In a heavy robot tool changer, nine balls lock the tool to the robot's half. This part holds the balls and passes their pull into the aluminium body. Heights are from the coupling face, upward to the tool.

- Body: a bore 126 mm across and 16 deep. Its floor has six M10 threads on a 125 mm circle, the first at 30 degrees, each in a bay 17.5 mm wide, and four M6 threads on 113 mm, the first at 75.
- Balls: 18 mm, centred at height 16, 40 degrees apart from 30 degrees. They move from a radius of 35.5 to 40.8 mm and must not fall out.
- A cam 64.2 mm across slides through the middle.
- The tool's ring, bore 89.5 mm, passes over the part. There is 45 mm of height inside it. Outside it only M10 heads may stand above the face.
- Load: 112 kN upward, shared by the balls, at every tool change: a clamp of 99 kN and the cam's own push of 12.5 kN.
- 300 a year.

The balls press on small patches, so I use stainless steel 420: turned, milled, drilled, then hardened and ground to gauge from the ball holes.

The neck is 89 mm outside, which leaves 0.25 mm all round in the ring, and 44.5 mm high. Its 64.5 mm bore clears the cam. Each ball hole is 18.2 mm, narrowed to 17.5 in the outer 1.5 mm, so a ball stands out by 5.3 mm and stays in. Between the holes about 940 mm² of wall remains: 112 kN / 940 = 119 MPa, before the notch effect of the holes.

The flange fills the 126 mm bore and takes side loads there. The M10 circle lies almost on its edge, so ears 7 mm thick reach into the bays under the bolt heads. Pull bends these ears at every change. Each bolt seat therefore ends in a 1.5 mm root radius, and reliefs beside the ears run on to 2 mm below the face instead of ending at the roots.

CAD program (build123d, mm):

```python
"""Lock hub."""

import math
from collections import namedtuple
from build123d import *

UP = (0, 0, 1)
DOWN = (0, 0, -1)
COARSE = {3: 0.5, 4: 0.7, 5: 0.8, 6: 1, 8: 1.25, 10: 1.5}
POINT = 0.3  # a twist drill's point, in diameters
Bore = namedtuple("Bore", "kind d depth at along pitch", defaults=(DOWN, None))


def polar(radius, angle, z=0):
    return radius * math.cos(math.radians(angle)), radius * math.sin(math.radians(angle)), z


def ring(radius, count, first=0, z=0):
    return [polar(radius, first + 360 * k / count, z) for k in range(count)]


def level(points, z):
    return [(p[0], p[1], z) for p in points]


tool_thick = 53
small_circle = 125
spigot_high = 8
ball_count = 9
ball_first = 30
ball_z = 16
hub_flange_d, hub_sunk, hub_land_d, hub_d, hub_bore, hub_high = 126, 16, 100, 89, 64.5, tool_thick - spigot_high - 0.5  # it ends short of the tool's spigot
ball_hole, ball_lip, ball_lip_r = 18.2, 17.5, 43  # the lip keeps the ball
hub_bolt_seat, hub_screw_seat, hub_screw_r = -9, -7, 56.5
ear_d, ear_relief, ear_relief_r, ear_relief_angle = 17.2, 6.4, 65, 9.5  # an ear of the flange lies under each bolt's head
ear_relief_top = -2  # the reliefs run on well past the ears' roots
ear_reach = small_circle / 2 + 9
hub_bolts, hub_screws = ring(small_circle / 2, 6, 30), ring(hub_screw_r, 4, 75)
hub_profile = [
    (hub_bore / 2, hub_high, 0.5), (hub_d / 2, hub_high, 2), (hub_d / 2, 0, 1.2), (hub_land_d / 2, 0), (hub_land_d / 2, -0.5),
    (hub_flange_d / 2 - 0.02, -0.5, 0.3), (hub_flange_d / 2 - 0.02, hub_bolt_seat), (ear_reach, hub_bolt_seat), (ear_reach, -hub_sunk), (hub_bore / 2, -hub_sunk, 1)]
hub_bores = [Bore("flat", 10.5, -hub_screw_seat, hub_screws), Bore("drill", 6.6, hub_sunk + hub_screw_seat, level(hub_screws, -hub_sunk), UP),
             Bore("drill", 11, hub_sunk + hub_bolt_seat, level(hub_bolts, -hub_sunk), UP)]
ear_cut = hub_bolt_seat + 0.5
bolt_seat_d, bolt_seat_root = 16, 1.5  # the flat under each bolt's head, and the radius round it in the hardened hub
hub_notch = bolt_seat_d + 2 * bolt_seat_root
ear_reliefs = [spot for side in (-1, 1) for spot in ring(ear_relief_r, len(hub_bolts), 30 + side * ear_relief_angle)]
ball_angles = [ball_first + 360 * k / ball_count for k in range(ball_count)]


def ball_bores(angle):
    return [Bore("flat", d, deep, [polar(r, angle, ball_z)], polar(-1, angle)) for d, deep, r in ((ball_lip, 16, hub_d / 2), (ball_hole, 14, ball_lip_r))]


def pitch_of(row):
    return row.pitch or COARSE[row.d]


def tap_drill(row):
    """Diameter and depth of the hole under a tap."""
    return round(row.d - pitch_of(row), 1), row.depth + 2.5 * pitch_of(row)


def chamfered(profile):
    """A turned outline with each (radius, z, chamfer) corner cut off."""
    points = []
    for k, (r, z, *size) in enumerate(profile):
        for other in (profile[k - 1], profile[(k + 1) % len(profile)]) if size else ():
            part = size[0] / math.dist((r, z), other[:2])
            points.append((r + (other[0] - r) * part, z + (other[1] - z) * part))
        if not size:
            points.append((r, z))
    return points


def turned(profile, mode=Mode.ADD):
    with BuildSketch(Plane.XZ) as half:
        Polygon(*chamfered(profile), align=None)
    revolve(half.sketch, Axis.Z, mode=mode)


def bore(*rows):
    for row in rows:
        r, deep = row.d / 2, row.depth
        if row.kind == "tap":
            core, drilled = tap_drill(row)
            wall = [(r, 0), (r, deep), (core / 2, deep), (core / 2, drilled), (0, drilled + POINT * core)]
        elif row.kind == "sink":
            wall = [(r, 0), (0, r)]
        elif row.kind == "dowel":
            wall = [(r, 0), (r, deep + 1), (0, deep + 1 + POINT * row.d)]
        elif row.kind == "ream":
            wall = [(r + 0.4, 0), (r, 0.4), (r, deep), (0, deep)]
        else:
            wall = [(r, 0), (r, deep), (0, deep + POINT * row.d * (row.kind == "drill"))]
        with BuildPart(mode=Mode.PRIVATE) as cutter:
            turned([(0, 0), *wall])
        with Locations(*[Plane(spot, z_dir=row.along) for spot in row.at]):
            add(cutter.part, mode=Mode.SUBTRACT)


def at_z(z):
    return Plane.XY.offset(z)


def discs(d, plane, *centres):
    with BuildSketch(plane) as shape:
        with Locations(*[c[:2] for c in centres or [(0, 0)]]):
            Circle(d / 2)
    return shape.sketch


def bolt_notches(d, floor, root=0):
    """The hub's bolts stand on the joint line between its flange and the body."""
    notches = extrude(discs(d, Plane.XY, *hub_bolts), floor, mode=Mode.PRIVATE)
    for notch in notches.solids():
        add(notch.fillet(root, notch.edges().group_by(Axis.Z)[0]) if root else notch, mode=Mode.SUBTRACT)


with BuildPart() as hub:
    turned(hub_profile)
    with BuildSketch(at_z(-hub_sunk)):
        Circle(ear_reach + 1)
        Circle(hub_flange_d / 2 - 0.2, mode=Mode.SUBTRACT)
        with Locations(*hub_bolts):
            Circle(ear_d / 2, mode=Mode.SUBTRACT)
    extrude(amount=hub_sunk + ear_cut, mode=Mode.SUBTRACT)
    extrude(discs(ear_relief, at_z(-hub_sunk), *ear_reliefs), hub_sunk + ear_relief_top, mode=Mode.SUBTRACT)
    bolt_notches(hub_notch, hub_bolt_seat, bolt_seat_root)
    bore(*hub_bores)
    for angle in ball_angles:
        bore(*ball_bores(angle))

result = hub.part
```
